At 8,000 rpm, this cap fairs the hub of a folding propeller on an aircraft's nose. The datum is the hub's front face, on the shaft's axis. The hub is a bar 70 mm long, 14.2 wide and 10 deep along the axis, and its ends, with the blades, must stick out at both sides. The motor's shaft is 6 mm in diameter, stands 5 mm ahead of the datum and has an M3 thread 7 mm deep in its end. Behind, the body starts 19 mm from the datum with a diameter of 47 mm; the cap should lead the air onto it without touching. It must run true, and come off with one screw when blades are changed outdoors. Sixty a year.

Running true at 8,000 rpm asks for a turned part centred on the shaft itself. Bar of 6061-T6 machines cleanly and stands knocks in the field. The rim moves at 19 m/s. The hub's slot parts it, so it can't hold as a ring: each half bends outward from the floor, 18 mm long and 2.4 thick at its root. Taken as a flat strip of that thickness, it is stressed by 3 x 2,700 x 19² x 18² / (22.5 x 2.4) = 18 MPa, against a yield of at least 240, so handling sets the walls, not speed.

Outside, an ogive runs from a nose 11 mm across into a cylinder of 45 mm, just under the body's 47. The cap reaches 18 mm behind the hub's face and leaves 1 mm to the body.

Its inner floor seats on the hub, and a 6 mm pilot, 6 deep, centres it on the shaft. One M3 screw, sunk 16 mm into the nose, clamps it through a 3 mm web. The inside is hollowed to a rim of 1.5 mm. A slot 14.6 mm wide, milled across, lets the hub through with 0.2 mm on each side.

The model, in OpenSCAD:

```openscad
// Spinner. The origin is its tip, on the shaft's axis, with z forward and x along the hub; the hub's front face, the datum, lies at z = -25.

$fn = 96;

SHAFT = 6;
SPINNER_PILOT = 6;
SPINNER_HOLE = [3.4, 9];
YOKE_Y = -30;
YOKE = [70, 14.2, 10];
SPINNER_R = 22.5;
SPINNER_LONG = 43;
SPINNER_LAND = 8;
SPINNER_NOSE = 5.5;
SPINNER_SEAT = 16;

// Radius of the spinner's ogive, which leaves its cylinder without a corner.
function spinner_curve() =
    let (run = SPINNER_LONG - SPINNER_LAND, drop = SPINNER_R - SPINNER_NOSE)
    (run ^ 2 + drop ^ 2) / (2 * drop);

SPINNER_FLOOR = YOKE_Y + YOKE[2] / 2;
SPINNER_ROOM = [19, 21];
SPINNER_SLOT = YOKE[1] + 0.4;

// Points of the ogive between the nose and the land, both ends left out.
function ogive(steps = 48) =
    let (r = spinner_curve(), sweep = asin((SPINNER_LONG - SPINNER_LAND) / r))
    [for (i = [steps - 1 : -1 : 1])
        let (a = sweep * i / steps)
        [SPINNER_R - r + r * cos(a), SPINNER_LAND - SPINNER_LONG + r * sin(a)]];

module profile() {
    land = [SPINNER_R, SPINNER_LAND - SPINNER_LONG];
    pilot = SPINNER_FLOOR + SPINNER_PILOT;
    shank = SPINNER_HOLE[0] / 2;
    head = SPINNER_HOLE[1] / 2;
    polygon(concat(
        [
            land,
            [SPINNER_R, -SPINNER_LONG],
            [SPINNER_ROOM[1], -SPINNER_LONG],
            [SPINNER_ROOM[0], SPINNER_FLOOR],
            [SHAFT / 2, SPINNER_FLOOR],
            [SHAFT / 2, pilot],
            [shank, pilot],
            [shank, -SPINNER_SEAT],
            [head, -SPINNER_SEAT],
            [head, 0],
            [SPINNER_NOSE, 0]
        ],
        ogive()
    ));
}

module spinner() {
    difference() {
        rotate_extrude() profile();
        translate([-30, -SPINNER_SLOT / 2, SPINNER_FLOOR - 30])
            cube([60, SPINNER_SLOT, 30]);
    }
}

spinner();
```
